This is the roof of a bench oven's steel cabinet. It braces the walls and carries a small stand with the vacuum valve. Positions are from the middle of the cabinet's width (right is plus) and back from its outer front face.

- Closes an opening 597.6 x 397.6 mm inside the walls, flush with their top edge.
- A hot pipe, 18 mm across, rises at -90, 77. It may stand 3 mm off in any direction and must not touch.
- The stand is held from above by four M4 screws at -167 and 17, each 49 and 105 back. Hand loads on the valve pull up to 95 N on each.
- The removable rear cover lies against the roof's rear edge, 398.8 back. Four M4 screws hold it, at -262.5, -97.5, 67.5 and 232.5, 12 mm below the top face.
- Indoor laboratory air; 200 a year.

The roof has to stiffen four thin walls and hold screws on two faces, so it is a shallow pan: 1.2 mm DC01, laser cut, with four flanges folded down 20 mm. At 200 a year that needs no tooling. The flanges lie flat against the walls for spot welds, and the rear one gives the cover something to screw to. The corners are relieved so that the folds don't collide.

Sheet of 1.2 mm holds less than two turns of an M4 thread. All eight screw places are therefore 5.4 mm holes for clinch nuts. The pipe's hole is 26 mm, which leaves 4 mm all round, or 1 mm when the pipe stands 3 mm off. Powder coating follows welding, so the welds are covered too.

The part in build123d (millimetres):

```python
"""Cabinet top, built upside down: its upper face lies at z = 0 and the flanges rise from it.

The origin is the middle of that face, 200 mm back from the cabinet's front, and y points to the front.
"""

from math import cos, radians, sin
from build123d import *

WIDTH, HEIGHT, SHEET = 600, 425, 1.2
DEPTH, LIP, INLET_RETURN = 400, 20, 50
PLINTH_X = -75
PLINTH_W = 152
PLINTH_SCREWS = [(s * (PLINTH_W / 2 + 16), e * 28) for s in (-1, 1) for e in (-1, 1)]
AXIS_X = -90
COVER_X = (LIP - INLET_RETURN) / 2
COVER_SCREWS, COVER_SCREW_Z = [COVER_X + 165 * k for k in (-1.5, -0.5, 0.5, 1.5)], HEIGHT / 2 - 12
CLINCH_HOLE = 5.4
RISER_Y = 77
RISER_D = 18


def rod(d, z0, z1, mode=Mode.ADD):
    with Locations((0, 0, (z0 + z1) / 2)):
        Cylinder(d / 2, abs(z1 - z0), mode=mode)


def bore(d, z0, z1):
    rod(d, z0, z1, Mode.SUBTRACT)


def slab(w, h, z0, z1, mode=Mode.ADD):
    with Locations((0, 0, (z0 + z1) / 2)):
        Box(w, h, abs(z1 - z0), mode=mode)


def lip(length, height, t, angle=90):
    """A flange bent up at a radius of t from a floor that ends at x = 0."""
    with BuildPart() as bent:
        with BuildSketch(Plane.YZ):
            Rectangle(length, t, align=(Align.CENTER, Align.MIN))
        revolve(axis=Axis((0, 0, 2 * t), (0, -1, 0)), revolution_arc=angle)
        leg = (height - 2 * t + t * cos(radians(angle))) / sin(radians(angle))
        with Locations(Pos(0, 0, 2 * t) * Rot(0, -angle, 0) * Pos(leg / 2, 0, -1.5 * t)):
            Box(leg, length, t)
    return bent.part


def pan(w, l, height, t=SHEET):
    """A floor with four flanges and relieved corners, by its outside sizes."""
    with BuildPart() as folded:
        slab(w - 4 * t, l - 4 * t, 0, t)
        for across, along, turn in ((w, l, 0), (l, w, 90)):
            side = lip(along - 4 * t, height, t)
            with PolarLocations(across / 2 - 2 * t, 2, turn):
                add(side)
    return folded.part


def cabinet_pan(rear, holes):
    """The roof's pan, with holes as (x, y, d); rear is the side of y, 1 or -1, whose flange takes the cover's screws."""
    with BuildPart() as folded:
        add(pan(WIDTH - 2 * SHEET, DEPTH - 2 * SHEET, LIP))
        with Locations([Location((x, rear * DEPTH / 2, HEIGHT / 2 - COVER_SCREW_Z), (90, 0, 0)) for x in COVER_SCREWS]):
            bore(CLINCH_HOLE, -4, 4)
        for x, y, d in holes:
            with Locations((x, y)):
                bore(d, 0, SHEET)
    return folded.part


y = DEPTH / 2 - RISER_Y

result = cabinet_pan(-1, [(AXIS_X, y, RISER_D + 8), *[(PLINTH_X + u, y + v, CLINCH_HOLE) for u, v in PLINTH_SCREWS]])
```
